A long camera probe sticks out from the front of a crawler. This bracket holds its root on the drive's base plate. Heights are from the base's slot floor, sideways sizes from the centre plane.

- Base: a cross slot 7.06 mm wide and 1 mm deep, open at both ends, with two M3 screws from below at ±17 mm.
- Probe: axis at 20.5 mm height; a 20 mm spigot 4 mm long, a 37 mm flange, and four M3 screws at 45° on a 29 mm circle. Ropes and a lead run back through the spigot.
- Cover: two M3 screws from the front at ±21 mm, height 33.5 mm, pull its nose against the bracket's front face.
- Load: 12 N in any direction across the probe's end, 390 mm ahead.
- The probe must stand square to the base.
- 50 a year.

The worst load is a moment: 12 × 0.39 = 4.7 N m at the probe's root. A 7 mm plate of 6061 stands in the slot, which keeps it straight across the base but not upright: 0.06 mm of play in 1 mm of depth would let it lean by over 3°. Two M3 threads 7.5 mm deep draw its foot down on the slot's floor, and that holds it upright. If those screws held alone, 3.5 mm from the plate's edge, each would take 4,700 / 3.5 / 2 = 670 N. An M3 bears that, and the cover's screws near the top help.

The probe's face, its 20 mm bore and the plate's foot are milled in one set-up, so the face is square to the bore and to the foot. The bore goes right through to pass the ropes. Four threads round it take the flange.

The plate is 52 mm wide and 39.5 mm high, which leaves 3.5 mm beside the cover's threads and 4.5 mm above them.

The model, in build123d:

```python
"""Root bracket. x runs aft from its front face, and z up from the ground under the crawler: the base's slot floor is at z = 92.5."""

import math
from build123d import *

SIDES = (-1, 1)
DECK_Z = 88.5
NOSE_SCREWS = [(-132.4, s * 21, 126) for s in SIDES]
PROBE_Z = 113
ROOT_SPIGOT_D = 20
ROOT_SCREW_R = 14.5
BASE_T = 5
BASE_SLOT = 1
BASE_Z = DECK_Z + BASE_T
PLATE_Z = BASE_Z - BASE_SLOT
PLATE_T = 7
ROOT_BRACKET_HALF_W = 26
ROOT_BRACKET_TOP = 132
BETWEEN_Y = 17
METRIC = {2: (0.4, 1.6, 2.4, 3.8, 2, 1.5, 0), 3: (0.5, 2.5, 3.4, 5.5, 3, 2.5, 6.72), 4: (0.7, 3.3, 4.5, 7, 4, 3, 8.96),
          5: (0.8, 4.2, 5.5, 8.5, 5, 4, 11.2), 6: (1, 5, 6.6, 10, 6, 5, 13.44), 8: (1.25, 6.8, 9, 13, 8, 6, 17.92),
          10: (1.5, 8.5, 11, 16, 10, 8, 22.4)}
LEAD_IN = 0.3
PLATE_THREAD = 7.5
UP = (0, 0, 1)
AFT = (1, 0, 0)
STANDING = (Align.CENTER, Align.CENTER, Align.MIN)


def polar(r, angle):
    return r * math.cos(math.radians(angle)), r * math.sin(math.radians(angle))


def ring_of(r, count, start=0):
    return [polar(r, start + 360 * k / count) for k in range(count)]


def facing(point, way):
    """The place at a point whose z runs along a direction."""
    return Plane(point, z_dir=way).location


def block(x, y, z, mode=Mode.ADD):
    with Locations((min(x), min(y), min(z))):
        Box(abs(x[1] - x[0]), abs(y[1] - y[0]), abs(z[1] - z[0]), align=Align.MIN, mode=mode)


def both(half):
    return (-half, half)


def drill(points, way, d, depth, mode=Mode.SUBTRACT):
    with Locations(*[facing(p, way) for p in points]):
        Cylinder(d / 2, depth, align=STANDING, mode=mode)


def seat(points, way, d, depth, lead_in=LEAD_IN):
    """Bored or reamed holes with a lead-in."""
    drill(points, way, d, depth)
    with Locations(*[facing(p, way) for p in points]):
        Cone(d / 2 + lead_in, d / 2, lead_in, align=STANDING, mode=Mode.SUBTRACT)


def pilot_depth(m, depth):
    return depth + 2 * METRIC[m][0]


def tap(points, way, m, depth):
    """Blind threads, with the tap drill's run-out under them."""
    drill(points, way, m, depth)
    drill(points, way, METRIC[m][1], pilot_depth(m, depth))


ROOT_SCREWS = [(y, PROBE_Z + z) for y, z in ring_of(ROOT_SCREW_R, 4, 45)]


def upright(half_w, top):
    """A plate that stands in a slot of the base, from x = 0, on two screws."""
    block((0, PLATE_T), both(half_w), (PLATE_Z, top))
    tap([(PLATE_T / 2, s * BETWEEN_Y, PLATE_Z) for s in SIDES], UP, 3, PLATE_THREAD)


with BuildPart() as bracket:
    upright(ROOT_BRACKET_HALF_W, ROOT_BRACKET_TOP)
    seat([(0, 0, PROBE_Z)], AFT, ROOT_SPIGOT_D, PLATE_T)
    drill([(0, y, z) for y, z in ROOT_SCREWS], AFT, 3, PLATE_T)
    drill([(0, y, z) for _, y, z in NOSE_SCREWS], AFT, 3, PLATE_T)

result = bracket.part
```
